A pond robot's debris canister is a cage with an open front, 241 mm wide, and this part is the door that shuts it and lets dirty water in. Take the cage's front face at hinge height as datum. Two 4 mm hinge pins lie 4.5 mm behind it and reach from 113 to 118.6 mm off the middle. The top bar's upper face is 123 mm up; a catch hole through its 3 mm, 20.5 mm wide, runs from 24.3 to 40.7 mm back. The carrying handle's legs end 55 mm off the middle. A water duct is screwed on in front at ±100 mm, 3.3 mm below the datum, and bears on this part down to -33 mm. A rubber flap of 220 x 62 x 1.5 mm hangs inside on three screws, 81.7 mm up, at 0 and ±90 mm, which bite into the duct too. Full, the canister weighs 50 N. One thumb opens it; 20,000 a year.

Opening by thumb calls for a latch that is its own spring, and polypropylene bends thousands of times without cracking. So plate, knuckles, arm and button are one injection moulding.

The 3 mm plate has three windows of 66 x 36 mm; the bars between them keep the flap from being pushed through. Low collars round the flap's screws, 1.2 mm high, limit the squeeze on the rubber.

The arm is 26 mm wide and about 44 mm long; its root is 2.6 mm thick along both edges and 2.1 mm between them. Its button stands 2 mm into the catch hole, and pressing it free strains the root by about 1.5%. As the door swings, the bar's front edge pushes the button 3.5 mm down and the strain peaks at about 2.3%, which polypropylene still bears.

Carried by the handle, the top bar would lift off the button. Two lips, 20 mm wide, lap over the bar just outside the handle's legs and pass the load to the hinge. At 25 N each they see about 6 MPa at their root, and the 3 mm uprights that carry them about 12 MPa; polypropylene yields at some 30 MPa.

The button's catching face is formed through a notch in the upper edge, so it needs no slide. The hinge holes are drilled.

The part in build123d (millimetres):

```python
"""Duct wall. The canister's door. It hangs on two pins at the floor, and a button on a springy arm holds it shut.

The brief's datum lies at y = -84.5, z = 100.3; +y points back into the cage, +z up, and x counts from the middle."""

from math import atan2, copysign, cos, radians, sin, tan
from build123d import *

SIDES = (1, -1)
DRAFT = 0.01  # per mm of depth, 0.6 degrees
FAR = 320  # beyond every piece
SCREW = (3.5, 13, 2.7, 4)
PIN_D, PIN_PLAY = 4, 0.3


def toward(centre, distance, angle):
    return centre[0] + distance * cos(radians(angle)), centre[1] + distance * sin(radians(angle))


THROAT_TOP = 67
COLLAR_D, COLLAR = 7, 1.2  # a flap's washer seats on it and squeezes the rubber by a fifth
CAGE_FRONT = -84.5
CAGE_X = 120.5
CAGE_WALL = 3
DUCT_WALL_Y = CAGE_FRONT - CAGE_WALL
CLOSURE_SCREWS = [(-100, 97), (100, 97)]
FLAP_SCREWS = [(-90, 182), (0, 182), (90, 182)]
DUCT_WINDOW = (206, 36, 152)
DOOR_HINGE = (-80, 100.3)
KNUCKLE_R = 4.2
CAGE_LUG_X = (108.5, 113)
DOOR_LUG_X = (113.4, 117.6)
DOOR_ARM, DOOR_ARM_HALF = [(CAGE_FRONT - 1, 217.5), (-41, 217.9), (-41, 219.7), (CAGE_FRONT - 1, 220.1)], 13
DOOR_BUTTON = [(-60, 219), (-60, 222.4), (-53, 222.3), (-44, 219.5), (-44, 219)]
DOOR_BUTTON_HALF = 10
DOOR_LIP_X, DOOR_LIP_END = (57, 77), -68
DOOR_LIP = [(DUCT_WALL_Y, 222), (DUCT_WALL_Y, 227.4), (CAGE_FRONT, 227.5), (DOOR_LIP_END, 227), (DOOR_LIP_END, 225.5), (-72, 223.8), (CAGE_FRONT, 223.6), (CAGE_FRONT, 222)]


def axle(side, centre, x=0.0, angle=0.0, way=1):
    """A plane on an axis across the robot, looking outward on that side (way -1: inward)."""
    return Plane((side * x, *centre), x_dir=(0, *toward((0, 0), 1, angle)), z_dir=(side * way, 0, 0))


def facing(point, way=(0, 0, 1)):
    return Plane(tuple(point), z_dir=way)


def box_corners(u0, u1, v0, v1, radius=0):
    return [(u0, v0, radius), (u1, v0, radius), (u1, v1, radius), (u0, v1, radius)]


def outline(corners, inset=0.0):
    """A closed line through corners (u, v, radius), with its sides moved in by inset (one number, or one a side)."""
    count, points = len(corners), [Vector(c[0], c[1]) for c in corners]
    insets = inset if isinstance(inset, list) else [inset] * count
    hand = copysign(1, sum(points[k - 1].cross(points[k]).Z for k in range(count)))
    along = [(points[(k + 1) % count] - points[k]).normalized() for k in range(count)]
    inward = [Vector(-d.Y, d.X) * hand for d in along]
    moved, turns, reach = [], [], []
    for k, corner in enumerate(corners):
        slide = (insets[k] - insets[k - 1] * inward[k - 1].dot(inward[k])) / along[k - 1].dot(inward[k])
        moved.append(points[k] + inward[k - 1] * insets[k - 1] + along[k - 1] * slide)
        turns.append(atan2(along[k - 1].cross(along[k]).Z, along[k - 1].dot(along[k])) * hand)
        radius = corner[2] if len(corner) > 2 else 0
        reach.append(radius and max(radius - copysign(1, turns[k]) * (insets[k - 1] + insets[k]) / 2, 0.4) * tan(abs(turns[k]) / 2))
    room = [0.96 * (moved[(k + 1) % count] - moved[k]).length / max(reach[k] + reach[(k + 1) % count], 1e-6) for k in range(count)]
    reach = [r * min(1, room[k - 1], room[k]) for k, r in enumerate(reach)]
    edges = []
    for k in range(count):
        start, end, after = moved[k] - along[k - 1] * reach[k], moved[k] + along[k] * reach[k], (k + 1) % count
        if reach[k]:
            edges.append(Edge.make_three_point_arc(start, moved[k] + (along[k] - along[k - 1]).normalized() * reach[k] * tan(abs(turns[k]) / 4), end))
        edges.append(Edge.make_line(end, moved[after] - along[k] * reach[after]))
    return Wire(edges)


def prism(plane, corners, start, end, inset=0.0):
    return Solid.extrude(Face(plane.offset(start) * outline(corners, inset)), plane.z_dir * (end - start))


def tapered(plane, corners, *levels):
    """An outline drawn through levels of (height, inset)."""
    return Solid.make_loft([plane.offset(height) * outline(corners, inset) for height, inset in levels], ruled=True)


def through(corners, half=FAR, inset=0.0):
    """A side outline, drawn across the robot."""
    return prism(Plane.YZ, corners, -half, half, inset)


def turned(plane, *profile):
    """A profile of (radius, height, corner radius) revolved about the plane's normal."""
    return plane * Solid.revolve(Face(Plane.XZ * outline(profile)), 360, Axis.Z)


def rod(plane, diameter, start, end):
    return Solid.make_cylinder(diameter / 2, end - start, plane.offset(start))


def door_eyes(diameter):
    return [rod(axle(side, DOOR_HINGE), diameter, CAGE_LUG_X[0] - 1, DOOR_LUG_X[1] + 1) for side in SIDES]


def catch_window():
    """The way of the steel that makes the button's catching face, through the door's upper edge."""
    catch, top = DOOR_BUTTON[1]
    return tapered(Plane.XZ, box_corners(-DOOR_BUTTON_HALF, DOOR_BUTTON_HALF, top - 2.6, top + 0.2), (-catch, 0), (1 - DUCT_WALL_Y, [-0.28, -1.1, -1.6, -1.1]))


drilled = True

(width, high, centre), (y, z) = DUCT_WINDOW, DOOR_HINGE
across = lambda x0, x1, end: tapered(Plane.XZ, box_corners(x0, x1, 0, FAR), (2 - CAGE_FRONT, 0), (-end, DRAFT * (end - CAGE_FRONT + 2)))
knuckle = [(CAGE_FRONT - 1, z - KNUCKLE_R - 0.1), (y + KNUCKLE_R, z - KNUCKLE_R + 0.1, KNUCKLE_R), (y + KNUCKLE_R, z + KNUCKLE_R - 0.1, KNUCKLE_R), (CAGE_FRONT - 1, z + KNUCKLE_R + 0.1)]
with BuildPart() as wall:
    with BuildSketch(Plane.XZ.offset(-CAGE_FRONT)):
        add(Face(outline(box_corners(-CAGE_X, CAGE_X, THROAT_TOP, 223.5))))
        with Locations((0, centre)):
            with GridLocations((width + 4) / 3, 0, 3, 1):
                RectangleRounded((width - 8) / 3, high, 4, mode=Mode.SUBTRACT)
        with Locations(*CLOSURE_SCREWS, *FLAP_SCREWS):
            Circle(SCREW[3] / 2, mode=Mode.SUBTRACT)
    extrude(amount=CAGE_WALL)
    add([turned(facing((x, CAGE_FRONT, height), (0, 1, 0)), (SCREW[3] / 2, -1), (COLLAR_D / 2, -1), (COLLAR_D / 2, COLLAR), (SCREW[3] / 2, COLLAR)) for x, height in FLAP_SCREWS])
    for side in SIDES:
        add(tapered(Plane.XZ, box_corners(side * (DOOR_ARM_HALF + 2), side * 110, 218.2, 220.2), (-CAGE_FRONT + 1, 0), (-CAGE_FRONT - 5, 0.2)))
        add(through(knuckle) & across(side * DOOR_LUG_X[0], side * DOOR_LUG_X[1], y + 5))
        # A lip laps over the cage beside each leg of the handle, so that the cage's top stays down on the button when it is carried
        add(through(DOOR_LIP) & tapered(Plane.XZ, box_corners(side * DOOR_LIP_X[0], side * DOOR_LIP_X[1], 0, FAR), (-DUCT_WALL_Y, 0.05), (-CAGE_FRONT, 0), (-DOOR_LIP_END, 0.2)))
    add(through(DOOR_ARM) & across(-DOOR_ARM_HALF, DOOR_ARM_HALF, -40))
    add(through(DOOR_BUTTON) & across(-DOOR_BUTTON_HALF - 0.2, DOOR_BUTTON_HALF + 0.2, -40))
    add(catch_window(), mode=Mode.SUBTRACT)
    if drilled:
        add(door_eyes(PIN_D + PIN_PLAY), mode=Mode.SUBTRACT)

result = wall.part
```
